- Turns a small motor's rotation into the push and pull of a rod.
- Datum: the driven end, distances forward along the axis.
- Drive: a 2 mm square socket, 2.2 mm deep, up to 70 mNm, 1,400 rpm free.
- Supports: a plain bush of 3 mm bore from 2.4 to 4.4 mm; thrust bearings of 3 mm bore from 4.6 to 8.1 and from 8.9 to 12.4 mm. One goes on from each end. Their shaft washers, 1.1 mm thick, face each other.
- The rod's bronze nut starts at 12.4 mm when retracted, has 17.4 mm of thread in a blind bore 18.4 mm deep, and moves 10 mm forward.
- Axial load: 265 N both ways.
- The rod must cover 10 mm in 0.8 s, and must not run back when the motor is off.
- Greased, indoors.
- Quantity: 6,000 a year.

The lead has to satisfy speed and holding together. At 1,400 rpm a 0.5 mm lead would take 0.86 s for 10 mm. A No. 4-40 thread, with 0.635 mm, takes 0.68 s, and its lead angle of under 5° still locks. Its 2.845 mm outside diameter also lets the front bearing slide over it.

At 6,000 a year I head the blank from 304 wire with its collar, then roll the thread. The journal is turned to 2.97 mm and the square milled.

The collar, 5 mm across and 0.8 mm thick, fills the gap between the bearings, so push and pull both leave through it. The 2 mm square carries torque only. The screw is 28.9 mm long: 16.5 mm enters the retracted nut, and about ten turns still bear at full stroke. The thread's core, about 2.07 mm, sees 79 MPa from 265 N and 40 MPa of shear from 70 mNm. Together that is √(79² + 3 × 40²) = 105 MPa, about half the 205 MPa at which even annealed 304 yields.

The model, in build123d:

```python
"""Lead screw."""

import math
from functools import cache
from build123d import *

CUT = Mode.SUBTRACT
LEAD_IN = 0.3
SCREW_D = 2.845
SCREW_Z, SCREW_SQUARE, COLLAR_D, COLLAR_T = 37.4, 2, 5, 0.8
SCREW_BUSH, SCREW_BEARING = (3, 4, 2), (3, 8, 3.5)  # a thrust ball bearing F3-8M on each side of the collar: 590 N static, 990 N dynamic
SHAFT_WASHER = 1.1
CLOSE_FIT = 0.03
THRUST_SHIM = (4, 8, 0.2)  # chosen for each actuator from 0.05 to 0.4 in steps of 0.02, to leave its screw 0.01 to 0.03 of end play
NUT_ENGAGED = 16.5
GEAR_W = 2.2
GEAR_ROOM = 0.2
BUSH_Z = SCREW_Z + GEAR_W + GEAR_ROOM
BEARING_Z = BUSH_Z + SCREW_BUSH[2]
COLLAR_Z = BEARING_Z + THRUST_SHIM[2] + SCREW_BEARING[2]
ROD_Z = COLLAR_Z + COLLAR_T + SCREW_BEARING[2]


def turned(point, angle, about=(0, 0)):
    """The point, given from `about`, turned counter-clockwise."""
    c, s = math.cos(math.radians(angle)), math.sin(math.radians(angle))
    return about[0] + point[0] * c - point[1] * s, about[1] + point[0] * s + point[1] * c


def heading(a, b):
    return math.degrees(math.atan2(b[1] - a[1], b[0] - a[0]))


def joined(corners):
    """A face from corners that are (point,) or (start, middle, end) of an arc."""
    edges = []
    for this, following in zip(corners, corners[1:] + corners[:1]):
        if len(this) == 3:
            edges.append(Edge.make_three_point_arc(*this))
        if math.dist(this[-1], following[0]) > 1e-6:
            edges.append(Edge.make_line(this[-1], following[0]))
    return Face(Wire(edges))


def outline(*points):
    """A polygon through (x, y) or (x, y, corner radius)."""
    points = list(points)
    if sum(a[0] * b[1] - a[1] * b[0] for a, b in zip(points, points[1:] + points[:1])) < 0:
        points.reverse()
    corners = []
    for before, p, after in zip(points[-1:] + points, points, points[1:] + points[:1]):
        if len(p) < 3 or not p[2]:
            corners.append((tuple(p[:2]),))
            continue
        come = heading(before, p)
        turn = (heading(p, after) - come + 180) % 360 - 180
        r, leg = math.copysign(p[2], turn), p[2] * math.tan(math.radians(abs(turn) / 2))
        centre = turned((-leg, r), come, p)
        corners.append(tuple(turned((0, -r), come + turn * k / 2, centre) for k in range(3)))
    return joined(corners)


def rect(x0, x1, y0, y1, r=0):
    return outline((x0, y0, r), (x1, y0, r), (x1, y1, r), (x0, y1, r))


def lathe(*points):
    """A half section (r, z), to revolve about z."""
    return Plane.XZ * outline(*points)


def square(across):
    return rect(-across / 2, across / 2, -across / 2, across / 2)


JOURNAL_L, SCREW_L = COLLAR_Z - SCREW_Z, ROD_Z + NUT_ENGAGED - SCREW_Z
THREAD_FROM = JOURNAL_L + COLLAR_T + SHAFT_WASHER + 0.4


def lead_screw_section():
    """The journal, the collar that lies between the two thrust bearings, the front one's seat, and the thread."""
    r, journal, front = SCREW_D / 2, (SCREW_BUSH[0] - CLOSE_FIT) / 2, JOURNAL_L + COLLAR_T
    return [(0, 0), (journal - LEAD_IN, 0), (journal, LEAD_IN), (journal, JOURNAL_L), (COLLAR_D / 2, JOURNAL_L), (COLLAR_D / 2, front), (journal, front),
            (journal, THREAD_FROM), (r, THREAD_FROM), (r, SCREW_L - LEAD_IN), (r - LEAD_IN, SCREW_L), (0, SCREW_L)]


@cache
def make_lead_screw():
    """The gearmotor's hub or a gear drives it by the square, which carries no thrust."""
    with BuildPart() as part:
        revolve(lathe(*lead_screw_section()), Axis.Z)
        extrude(square(COLLAR_D) - square(SCREW_SQUARE), GEAR_W, dir=(0, 0, 1), mode=CUT)
    return part.part


result = make_lead_screw()
```
